An automatic truck's front cover, 2 mm sheet steel, hangs in front of a 5 mm steel panel full of electronics. Three spacers hold it off, so 240 a year are needed. The cover's inner face must stand 128 mm from the panel's front face.

The cover is taken off for service from outside, with one M5 × 12 screw at each spacer and no access behind. People lean on it and trolleys nudge it: allow 300 N sideways at the cover's end of a single spacer. It stands indoors, among cables that must not be cut by sharp edges.

A round post is quick to turn from S235 bar and has no edges for cables to chafe on. It is exactly 128 mm long, since its length sets where the cover sits.

The foot is left plain and square for welding to the panel, so nothing turns when the cover's screw is undone from the front. The other end has a blind M5 thread, 12 mm deep in a hole drilled to 16 mm. The screw reaches 10 mm past the sheet and never bottoms.

Sideways load sets the diameter: 300 N × 128 mm = 38 N m, which in 16 mm bar gives 95 MPa. At 12 mm it would be 226 MPa, almost at yield. A 0.5 mm chamfer breaks the edge under the cover, and the post is zinc plated together with its panel.

CAD program (OpenSCAD, mm):

```openscad
// Cover post.

$fn = 96;
eps = 0.01;

POST_THREAD = [5, 12, 4.2, 16];  // M5 blind: size, depth, drill, drilled depth
THIN_T = 2;
FRAME_FRONT = -590;
COVER_FRONT = -725;
PANEL_T = 5;
PANEL_FACE = FRAME_FRONT - PANEL_T;

// A tapped hole that goes down from z = 0, ending in its drill's point.
module blind_hole(d, depth, drill_d, drill_depth) {
    rotate_extrude()
        polygon([
            [0, eps],
            [0, -drill_depth - 0.3 * drill_d],
            [drill_d / 2, -drill_depth],
            [drill_d / 2, -depth],
            [d / 2, -depth],
            [d / 2, eps]
        ]);
}

length = PANEL_FACE - COVER_FRONT - THIN_T;
d = 16;

difference() {
    rotate_extrude()
        polygon([[0, 0], [d / 2, 0], [d / 2, length - 0.5], [d / 2 - 0.5, length], [0, length]]);
    translate([0, 0, length])
        blind_hole(POST_THREAD[0], POST_THREAD[1], POST_THREAD[2], POST_THREAD[3]);
}
```
